A ball screw's drive block has to stand 46 mm above a milled steel seat, square to it, so that the screw runs parallel to the guide rail on the same seat. Measure from the front end and the centre line. The seat has M6 threads at ±26 mm, 10 and 85 mm back, and two 6 mm dowels on the centre line at the same distances, standing 10 mm proud. The drive block, 93 mm long, starts flush with the front; its M6 screws come down at ±26 mm, 34 and 71 mm back, and its 6 mm dowels at ±12 mm, 52.5 mm back, reaching 10 mm down. The screw pushes with up to 2036 N, 90 mm above the seat. The two blocks' front is also the gantry's end stop: in an overrun two urethane buffers strike it 50 mm above the seat and take 30 J in 10 mm of squeeze. The seat is 80 mm wide; 300 are needed a year.

Height and parallelism are what this block is for, so it is flat 6061 bar with both faces milled to 46 mm. It is 70 mm wide and 95 mm long, which carries the drive block over its whole length.

Four M6 screws hold it down. Their heads are sunk 23 mm, because the drive block covers them and needs a flat face; 23 mm of metal stays under each head. The thrust tips the block with 2036 N x 0.09 m = 183 N m. Over the 75 mm between the screw rows that is 2.4 kN, or 1.2 kN a screw. An overrun is harder: 2 x 30 J / 0.01 m = 6 kN at the end of the squeeze, and 6 kN x 0.05 m = 300 N m, or 2 kN a screw. Tightened to 9 kN each, the screws keep the joint shut; their friction, 4 x 9 kN x 0.15 = 5.4 kN, holds most of the push and the seat's dowels take the rest.

Dowels place both joints. The holes underneath are reamed to slip over the seat's dowels, and those on top are tight and hold the drive block's. The upper M6 threads are 17 mm deep, nearly three diameters, as aluminium threads need the length.

The part in build123d (millimetres):

```python
"""Riser."""

from types import SimpleNamespace as Spec
from build123d import *

X, Y, Z = Vector(1, 0, 0), Vector(0, 1, 0), Vector(0, 0, 1)
SIDES = (-1, 1)
CUT = Mode.SUBTRACT
LOW = (Align.CENTER, Align.CENTER, Align.MIN)
PITCH = {2.5: 0.45, 3: 0.5, 4: 0.7, 5: 0.8, 6: 1, 8: 1.25, 10: 1.5, 24: 3}
CLEAR = {2.5: 2.9, 3: 3.4, 4: 4.5, 5: 5.5, 6: 6.6, 8: 9, 10: 11}
SINK = {2.5: 5, 3: 6.5, 4: 8, 5: 10, 6: 11, 8: 15}
DOWEL_TIGHT, DOWEL_FREE = -0.02, 0.02  # reamed holes for ISO 2338 dowels
LARGE = dict(d=20, journal=15, race=32, pair=18, lock=(24, 10), end=12, cap=(52, 6, 42, 4), nut=(39, 47, 62, 46, 50, 5), nut_angles=(30, 150, 210, 330), tail=(15, 9, 14.3, 1.1), height=44, foot=(6, 26), pin=(6, 12))
SMALL = dict(d=12, journal=10, race=26, pair=16, lock=(18, 8), end=8, cap=(40, 5, 33, 3), nut=(24, 30, 40, 30, 32, 4), nut_angles=(45, 135, 225, 315), coupling=(20, 26), pinch=(2.5, 8, 6.5))
Y_DRIVE = Spec(**LARGE, lead=20, thread=860, stub=22, flange=80, spigot=70, pcd=90, bolt=5, shaft=(19, 35), motor=120, coupling=(40, 42), pinch=(4, 16, 13.5), bore=44, width=80, top=40, sink=0)
X_DRIVE = Spec(**LARGE, lead=20, thread=636, stub=22, flange=60, spigot=50, pcd=70, bolt=5, shaft=(14, 30), motor=105, coupling=(34, 42), pinch=(4, 12, 11), bore=38, width=65, top=32, sink=0)
Z_DRIVE = Spec(**SMALL, lead=5, thread=130, stub=16, tail=None, height=21, foot=(4, 16), pin=(4, 8), flange=40, spigot=30, pcd=46, bolt=4, shaft=(8, 25), motor=130, bore=23, width=45, top=20, sink=0)
WIDTH_DRIVE = Spec(**SMALL, lead=4, thread=562, stub=40, tail=(8, 7, 7.6, 0.9), height=76.5, foot=(6, 22), pin=None, flange=56.4, spigot=38.1, pcd=66.7, bolt=4, shaft=(8, 21), motor=56, bore=36, width=60, top=30, sink=24)
for drive in (Y_DRIVE, X_DRIVE, Z_DRIVE, WIDTH_DRIVE):
    drive.neck = drive.pair + drive.lock[1] + 2  # journal with the lock nut's thread
    drive.joint = drive.neck + drive.stub + 2  # middle of the coupling
    drive.length = drive.joint + 2 + drive.shaft[1]  # shoulder to the motor's flange
    drive.floor = drive.bore / 2 + 1
    drive.feet = [(s * drive.foot[1], -z) for s in SIDES for z in (drive.pair + 14, drive.length - 22)]
    drive.pins = [(s * drive.pin[1], -(drive.pair + drive.length - 8) / 2) for s in SIDES] if drive.pin else []
PILOT = 2
STAND_T = 20
STAND_SCREWS, STAND_PINS = ([(side * x, STAND_T / 2) for side in SIDES] for x in (26, 35))
SEAT_Z = 1075
Y_SCREW_Z = 1165
RISER_L = 95
RISER_H, RISER_GRIP = Y_SCREW_Z - Y_DRIVE.height - SEAT_Z, 23
RISER_BOLTS = STAND_SCREWS + [(x, RISER_L - 10) for x, _ in STAND_SCREWS]
RISER_PINS = [(0, 10), (0, RISER_L - 10)]


def plane(point, way, across=None):
    return Plane(origin=Vector(point), z_dir=way, x_dir=across or (Y if abs(way.X) > 0.9 else X))


def facing(point, way, across=None):
    return plane(point, way, across).location


def on_z(z, spots):
    return [Vector(x, y, z) for x, y in spots]


def both(half):
    return -half, half


def block(xs, ys, zs, mode=Mode.ADD):
    with Locations((min(xs), min(ys), min(zs))):
        Box(*(max(span) - min(span) for span in (xs, ys, zs)), align=(Align.MIN,) * 3, mode=mode)


def boss(points, way, d, length, mode=Mode.ADD):
    with Locations(*[facing(p, way) for p in points]):
        Cylinder(d / 2, length, align=LOW, mode=mode)


def drill(points, face, d, depth):
    """Holes into the face that looks along `face`."""
    boss(points, -face, d, depth, CUT)


def tap(points, face, m, depth):
    """Blind threads, with the tap drill's run-out below them."""
    drill(points, face, m, depth)
    drill(points, face, m - PITCH[m], depth + 3 * PITCH[m])


def counterbore(points, face, m, sink, depth):
    drill(points, face, CLEAR[m], depth)
    drill(points, face, SINK[m], sink)


def drive_seat(d, at, depth, thread=None):
    """Threads and dowel holes under a drive block that is placed by `at`."""
    up, spots = Plane(at).y_dir, [[(at * Pos(x, -d.height, z)).position for x, z in row] for row in (d.feet, d.pins)]
    tap(spots[0], up, d.foot[0], thread) if thread else drill(spots[0], up, d.foot[0], depth)
    if d.pin:
        drill(spots[1], up, d.pin[0] + DOWEL_TIGHT, depth)


def seat_block(wide, length, high, pins):
    """A block that stands on two dowels at a rail's end."""
    block(both(wide / 2), (0, length), (0, high))
    drill(on_z(0, pins), -Z, 6 + DOWEL_FREE, 12)


with BuildPart() as riser:  # under the drive block
    seat_block(70, RISER_L, RISER_H, RISER_PINS)
    counterbore(on_z(RISER_H, RISER_BOLTS), Z, 6, RISER_H - RISER_GRIP, RISER_H)
    drive_seat(Y_DRIVE, facing((0, PILOT, RISER_H + Y_DRIVE.height), -Y, X), 12, 17)

result = riser.part
```
